Carry the front idler axle of a rubber track, and let a spring push it forward to keep the belt tight. The datum is the idler's axis at its set position.

- Two 5 mm frame plates, inner faces 46 mm apart, have slots 36 mm high from 10 mm ahead to 67 mm behind the axis. They guide the part.
- Travel: 34 mm forward; 12 mm back for fitting a track, with the spring's seat wound back.
- Two 6004 bearings, 42 × 12 mm, have their outer faces 19 mm either side of the middle. Their outer rings stand still.
- A Ø32 spring, 56 mm long as set, pushes with 520 N. Its axis is 20 mm below the datum and its fixed seat is 82 mm behind. A Ø22 nose on that seat ends 29 mm behind and must stop the part after 3 mm.
- The belt pulls with 300 N in each run, one level, one 40° downward. Hard reversing makes it about 2.2 kN in all.
- Mud; 120 a year.

The guides need cutting from both sides and the spring pocket from the rear, so I mill the part from a 6061 block in three set-ups.

The body is 45.6 mm wide, for 0.4 mm of play between the plates. A tongue on each side, 35.6 mm high and 31 mm long, runs in the slot. With the slot's 77 mm this gives the 46 mm of travel.

The bearings slide into one bore from one side, up to a lip, and a circlip shuts them in with 0.15 mm of float. One bore keeps both in line.

The spring sits in a Ø33 pocket whose floor is 26 mm behind the axis: 82 − 56. The nose then meets it after 3 mm. The underside drops to 41 mm below the axis to leave 4.5 mm under the pocket.

The low spring also helps the tongues. Its couple, 520 × 20 = 10.4 N m, opposes the belt's downward pull, 193 N × 39.5 mm = 7.6 N m.

The model, in FreeCAD:

```python
"""Tension slide."""

import math
import FreeCAD as App
import Part
from FreeCAD import Vector

EDGE = 0.5  # lead-in on bores and ends
SEAT_PLAY, END_FLOAT = 0.01, 0.15  # H7, round an outer ring that stands still, and its room to float along the seat


def polar(centre, radius, angle):
    """The point at that radius and angle from centre."""
    return centre + Vector(radius * math.cos(math.radians(angle)), radius * math.sin(math.radians(angle)), 0)


BEARINGS = {6001: (12, 28, 8, 17.1), 6202: (15, 35, 11, 21.4), 6004: (20, 42, 12, 27), 6205: (25, 52, 15, 33.6)}  # bore, outside, width, inner ring
BORE_CLIPS = {28: (29.4, 1.2), 35: (37, 1.5), 42: (44.5, 1.75), 52: (55, 2)}  # DIN 472: groove, thickness
CLIP_PLAY = 0.1
BEARING_FACE = 19  # from the track's middle to the outer face of a hub bearing
SLIDE_H = 60
SLIDE_TAIL = 55
TONGUE_FROM = 24
SLIDE_SLOT = 36
SLIDE_PLAY = 0.4
SLIDE_CHIN, CHIN_SLOPE, POCKET_D, POCKET_FLOOR = 41, 20, 33, 26
JACK_DROP = 20  # below the idler's axis, where the spring balances the belt's downward pull on the tongues
FRAME_GAP, FRAME_T = 46, 5
FRAME_OUT, SLIDE_W = FRAME_GAP / 2 + FRAME_T, FRAME_GAP - SLIDE_PLAY


def barrel(d, z0, z1):
    """A cylinder on the z axis."""
    return Part.makeCylinder(d / 2, abs(z1 - z0), Vector(0, 0, min(z0, z1)))


def bearing_seat(d, floor, mouth):
    """The bore for two outer rings, with a lead-in at its mouth."""
    lead_in = Part.makeCone(d / 2, d / 2 + EDGE, EDGE, Vector(0, 0, mouth - EDGE))
    return barrel(d, floor, mouth).fuse(lead_in)


def clip_groove(seat, z, way):
    """The groove of a DIN 472 circlip that lies against a bearing's face at z."""
    groove, thickness = BORE_CLIPS[seat]
    return barrel(groove, z, z + way * (thickness + CLIP_PLAY))


LIP_STEP = 2.5  # how far the lip behind a bearing stands in
TONGUE_H, TONGUE_END = SLIDE_SLOT - SLIDE_PLAY, FRAME_OUT - 0.5


def slide_outline():
    jaw = polar(Vector(0, 0, 0), SLIDE_H / 2, -90 - CHIN_SLOPE)
    chin = polar(jaw, (SLIDE_CHIN + jaw.y) / math.sin(math.radians(CHIN_SLOPE)), -CHIN_SLOPE)
    r = 2  # corners of the tail
    low = Vector(SLIDE_TAIL - r, -SLIDE_CHIN + r, 0)
    high = Vector(SLIDE_TAIL - r, SLIDE_H / 2 - r, 0)
    top = Vector(0, SLIDE_H / 2, 0)
    edges = [
        Part.LineSegment(jaw, chin).toShape(),
        Part.LineSegment(chin, low + Vector(0, -r, 0)).toShape(),
        Part.Arc(low + Vector(0, -r, 0), polar(low, r, -45), low + Vector(r, 0, 0)).toShape(),
        Part.LineSegment(low + Vector(r, 0, 0), high + Vector(r, 0, 0)).toShape(),
        Part.Arc(high + Vector(r, 0, 0), polar(high, r, 45), high + Vector(0, r, 0)).toShape(),
        Part.LineSegment(high + Vector(0, r, 0), top).toShape(),
        Part.Arc(top, Vector(-SLIDE_H / 2, 0, 0), jaw).toShape(),
    ]
    return Part.Face(Part.Wire(edges))


def tongues():
    block = Part.makeBox(SLIDE_TAIL - TONGUE_FROM, TONGUE_H, 2 * TONGUE_END,
                         Vector(TONGUE_FROM, -TONGUE_H / 2, -TONGUE_END))
    corners = [e for e in block.Edges if abs(e.tangentAt(e.FirstParameter).z) > 0.99]
    return block.makeFillet(0.5, corners)


seat, half = BEARINGS[6004][1], SLIDE_W / 2
slide = slide_outline().translated(Vector(0, 0, -half)).extrude(Vector(0, 0, 2 * half))
slide = slide.fuse(tongues()).removeSplitter()
slide = slide.cut(barrel(seat - 2 * LIP_STEP, -half, half))
slide = slide.cut(bearing_seat(seat + SEAT_PLAY, -BEARING_FACE - END_FLOAT, half))
slide = slide.cut(clip_groove(seat, BEARING_FACE, 1))
slide = slide.cut(Part.makeCylinder(POCKET_D / 2, SLIDE_TAIL - POCKET_FLOOR,
                                    Vector(POCKET_FLOOR, -JACK_DROP, 0), Vector(1, 0, 0)))

result = slide.removeSplitter()
Part.show(result)
```
